- Insulation between a mains circuit board and the earthed metal sheet under it.
- Datum: centre of the board; mm.
- Board 166 × 50, its underside 4.5 above the sheet, with soldered mains pins pointing down into that gap.
- Four steel standoffs, 4.2 diameter, rise from the sheet at (-74, ±12) and (79, ±20.5). They are fitted first.
- The sheet is flat for 52.3 across, then bends up. A moulding begins at x = 85.
- It must stay in place while the board is fitted.
- Flame-retardant; -5 to 45 °C around the unit.
- 5,000 a year.

Solder pins take up part of the 4.5 mm air gap, and a long one or a loose strand could take the rest. A sheet of solid insulation on the metal covers that case.

Flame-retardant polycarbonate film, 0.5 mm thick, uses little of the gap and lies flat. It is die-cut with adhesive on its back, so it holds itself while the board goes in. A steel-rule die is cheap enough for 5,000 a year.

The film is 169 × 52 mm. It passes the board by 1.5 mm at each end and 1 mm at each side, and still lies on the flat between the bends. Its 4.8 mm holes drop over the standoffs with 0.3 mm all round, which also places it. Corners have a 2 mm radius.

CAD program (FreeCAD, mm):

```python
"""Liner."""

import FreeCAD as App
import Part
from FreeCAD import Vector

FILM_R = 2
METER = (166, 50)
STANDOFF_D = 4.2
STRIP_X = -74
POLE_PITCH = 12
METER_HOLES = [(x, side * y) for x, y in ((STRIP_X, POLE_PITCH), (79, 20.5)) for side in (-1, 1)]
LINER, LINER_T, LINER_HOLE = (METER[0] + 3, 52), 0.5, STANDOFF_D + 0.6

holes = [Part.makeCylinder(LINER_HOLE / 2, LINER_T, Vector(x, y, 0)) for x, y in METER_HOLES]

liner = Part.makeBox(LINER[0], LINER[1], LINER_T, Vector(-LINER[0] / 2, -LINER[1] / 2, 0))
corners = [
    e for e in liner.Edges
    if abs(e.Vertexes[0].Z - e.Vertexes[1].Z) > LINER_T / 2
]
result = liner.makeFillet(FILM_R, corners).cut(holes)

Part.show(result)
```
